- Closes the cell bay in the flat belly of a 30 g quadcopter. Opened and shut by hand, without tools, at each change of cell.
- Datum: the belly's outer face is z 0, up into the body; y 0 midway between the rotors, nose at -y; mm.
- Opening: x ±10.5, y -22.6 to 17.5, in a floor 1.0 thick.
- Behind it the floor has two windows, 3.3 wide at x ±6.5, y 20.9 to 23.5, and one 3.3 wide at x 0, y 24.6 to 26.6.
- On the centre line the belly is flat to about y 29.6, then curves up into the tail: 0.5 by y 31.
- A 5.6 g cell rests on the door, pressed down by a foam pad of 15 x 16.
- The cell warms up in flight and needs air.
- The ground is 3.4 below the belly.
- Yearly number: 100,000.

The door hooks in, slides 1.4 mm toward the nose and clicks. ABS suits the spring in its latch, and moulding forms hooks and latch with the plate.

Four 3 mm tabs hook 1.15 mm over the floor. The front pair runs between the sides of the opening with 0.15 mm of play, which locates the door across. Openings in the plate let the mould form the rear pair.

The latch is a tongue 5 mm wide and 1 mm thick, freed by two slits. Its barb stands 0.7 mm high, 11.5 mm from the root, so lifting it out strains the root by 1.5 x 1 x 0.7/11.5² = 0.8 %, which ABS takes again and again. The tongue's end runs on past the barb to y 31, where the belly has risen 0.5 mm clear of it, for a finger nail.

Eight slots let air to the cell. Two skids stiffen the plate against the foam and end 2.2 mm below the belly, clear of the ground.

CAD program (FreeCAD, mm):

```python
"""Battery door."""

import math
import FreeCAD as App
import Part
from FreeCAD import Vector

WALL = 1
DRAFT = 2
BAY_HALF = 10.5
BAY_FRONT = -22.6
DOOR_LAP, DOOR_REAR, DOOR_PLAY, SKID_H = 0.9, 24.2, 0.15, 1.2
TAB_W, TAB_REACH = 3, 1.3
FRONT_TAB, REAR_TAB = (BAY_HALF - DOOR_PLAY - TAB_W / 2, BAY_FRONT + DOOR_PLAY), (6.5, 21)  # the front pair runs between the bay's sides
LATCH_W, LATCH_ROOT, LATCH_TIP, LATCH_SLIT = 5, 15, 31, 1  # a finger nail lifts its tip
BARB_Y, BARB_W, BARB_L, BARB_H = 26.5, 3, 1.8, 0.7
VENT_YS, VENT_L, VENT_W = range(-17, 12, 4), 15, 2.2

X, Z = Vector(1, 0, 0), Vector(0, 0, 1)


def slot_wire(length, width, z=0):
    """A slot along x, centred on the z axis."""
    r = width / 2
    a = length / 2 - r
    return Part.Wire([
        Part.LineSegment(Vector(-a, -r, z), Vector(a, -r, z)).toShape(),
        Part.Arc(Vector(a, -r, z), Vector(a + r, 0, z), Vector(a, r, z)).toShape(),
        Part.LineSegment(Vector(a, r, z), Vector(-a, r, z)).toShape(),
        Part.Arc(Vector(-a, r, z), Vector(-a - r, 0, z), Vector(-a, -r, z)).toShape(),
    ])


def round_corners(plate, y, radius):
    """Round the plate's upright edges at y."""
    edges = [e for e in plate.Edges
             if e.BoundBox.ZLength > WALL / 2 and abs(e.CenterOfMass.y - y) < 0.01]
    return plate.makeFillet(radius, edges)


def yz_prism(points, x, width):
    """Extrude a profile of (y, z) points to a width centred on x."""
    corners = [Vector(x - width / 2, y, z) for y, z in points]
    return Part.Face(Part.makePolygon(corners + corners[:1])).extrude(X * width)


def make_battery_door():  # z = 0 lies against the belly; it slides forward until its barb drops in
    front, rear, half, hook_z = FRONT_TAB[1], REAR_TAB[1], BAY_HALF + DOOR_LAP, WALL + DOOR_PLAY
    door = Part.makeBox(2 * half, DOOR_REAR - front, WALL, Vector(-half, front, -WALL))
    door = round_corners(door, front, DOOR_LAP)
    door = round_corners(door, DOOR_REAR, 3)

    # two slits free the latch
    slit = Part.Face(slot_wire(2 * (DOOR_REAR - LATCH_ROOT), LATCH_SLIT, -WALL)).extrude(Z * WALL)
    slit = slit.rotated(Vector(0, 0, 0), Z, 90)
    cuts = [slit.translated(Vector(side * (LATCH_W + LATCH_SLIT) / 2, DOOR_REAR, 0)) for side in (-1, 1)]
    vent = Part.Face(slot_wire(VENT_L, VENT_W, -WALL)).extrude(Z * WALL)
    cuts += [vent.translated(Vector(0, y, 0)) for y in VENT_YS]
    door = door.cut(cuts)

    latch = Part.makeBox(LATCH_W, LATCH_TIP - DOOR_REAR, WALL, Vector(-LATCH_W / 2, DOOR_REAR, -WALL))
    parts = [round_corners(latch, LATCH_TIP, 2)]

    # two skids stiffen it against the cell's pad
    skid_l, skid_w = rear - front - 2, 1.1 * WALL
    inset = 2 * SKID_H * math.tan(math.radians(DRAFT))
    skid = Part.makeLoft([slot_wire(skid_l, skid_w, -WALL),
                          slot_wire(skid_l - inset, skid_w - inset, -WALL - SKID_H)], True, True)
    skid = skid.rotated(Vector(0, 0, 0), Z, 90)
    for side in (-1, 1):
        parts.append(skid.translated(Vector(side * (half - WALL), (front + rear) / 2, 0)))

    for x, y in (FRONT_TAB, REAR_TAB):  # four tabs hook over the floor
        profile = [(y + WALL, 0), (y + WALL, hook_z + WALL), (y - TAB_REACH, hook_z + WALL),
                   (y - TAB_REACH, hook_z + 0.3), (y + 0.5 - TAB_REACH, hook_z), (y, hook_z), (y, 0)]
        parts += [yz_prism(profile, side * x, TAB_W) for side in (-1, 1)]

    parts.append(yz_prism([(BARB_Y, 0), (BARB_Y, BARB_H), (BARB_Y - 0.6, BARB_H), (BARB_Y - BARB_L, 0)], 0, BARB_W))
    door = door.multiFuse(parts)

    # the mould reaches the rear tabs through these
    depth = TAB_REACH + WALL / 2
    door = door.cut([Part.makeBox(TAB_W, depth, WALL, Vector(side * REAR_TAB[0] - TAB_W / 2, rear - depth, -WALL))
                     for side in (-1, 1)])
    return door.removeSplitter()


result = make_battery_door()
Part.show(result)
```
